Where a motor's twin lead enters a plastic housing on a toy turret, a pull on the lead must not reach the soldered tags, and the lead must not slide in towards the gears.

- Lead: two cores side by side, 1.1 x 2.2 mm overall.
- Opening: 3.3 x 4.1 mm, in walls of 1.5 mm (gear cover) and 1.9 mm (cannon shell). One piece must serve both.
- In both places the opening lies at a seam, so the piece can be slid in sideways before the housing is closed.
- The turret moves, so the lead bends where it leaves the housing.
- Beads drip water nearby.
- Two per toy, 60,000 a year.

The piece must grip the lead and give way where it bends, so it is soft: TPE, injection moulded, with a slide for the lead's hole.

The hole is 0.9 x 2 mm, 0.2 mm smaller than the lead each way, and 5 mm long. The friction over that length keeps the lead from sliding in, but it does not take a hard pull. TPE of about 3 MPa, stretched this much, presses on the lead with some 0.3 MPa over about 20 mm²; at a friction of 0.5 that holds about 3 N, and less when wet. A child's tug is easily ten times that, and would reach the tags. So each lead gets a nylon cable tie about 2 mm wide, pulled tight just inside the grommet before the housing is closed. Its head, about 3 mm high, lies past one end of the slot and overlaps the wall there by some 2 mm, so the wall stops it. In the gear cover this is the end at the seam, as a screw boss stands close to the other.

Tightened to 30 N with a tie gun, the tie presses on the lead all round with 2π x 30, or about 190 N. At a friction of 0.3 that holds some 57 N, and with a third lost as the plastics creep still 38 N, against a tug of 30 N. The friction is an estimate, so the first leads are to be pulled at 45 N while the ties are fresh, which leaves 30 N once a third is lost. The lead can give up to 1.5 mm, the lip's thickness and the neck's slack, before the head meets the wall; 3 mm of slack between the tie and the tags allows for that.

A neck of 3.2 x 4 mm fits the opening with 0.1 mm of play. It is 2 mm long, which takes the thicker 1.9 mm wall and leaves 0.5 mm of slack in the thinner one. Outside, a head of 4.8 x 6.4 mm, 2 mm thick, covers the opening on all sides and stops the grommet from being pushed in. Inside, a lip 1 mm thick stands out 0.5 mm on the two long sides only. That is enough to stop it pulling out, and it lets the neck slide into the open slot from the seam.

The part in CadQuery (millimetres):

```python
"""Lead grommet. The lead leaves along z; the wall that holds the grommet lies just under z = 0."""

import cadquery as cq

GROMMET_NECK = (3.2, 4, 2)
GROMMET_HOLE = (0.9, 2, 0.4)  # grips a twin lead of 1.1 x 2.2; a cable tie on the lead, just inside, takes the pull


def grommet_hole():
    length, width, radius = GROMMET_HOLE
    return cq.Sketch().rect(length, width).vertices().fillet(radius)


wide, long, wall = GROMMET_NECK
flange = cq.Workplane("XY").rect(wide + 1.6, long + 2.4).extrude(2)
neck = cq.Workplane("XY").rect(wide, long).extrude(-wall)
lip = cq.Workplane("XY").workplane(offset=-wall).rect(wide + 1, long).extrude(-1)
hole = cq.Workplane("XY").workplane(offset=-wall - 1).placeSketch(grommet_hole()).extrude(wall + 3)
grommet = flange.union(neck).union(lip).cut(hole)

result = grommet
```
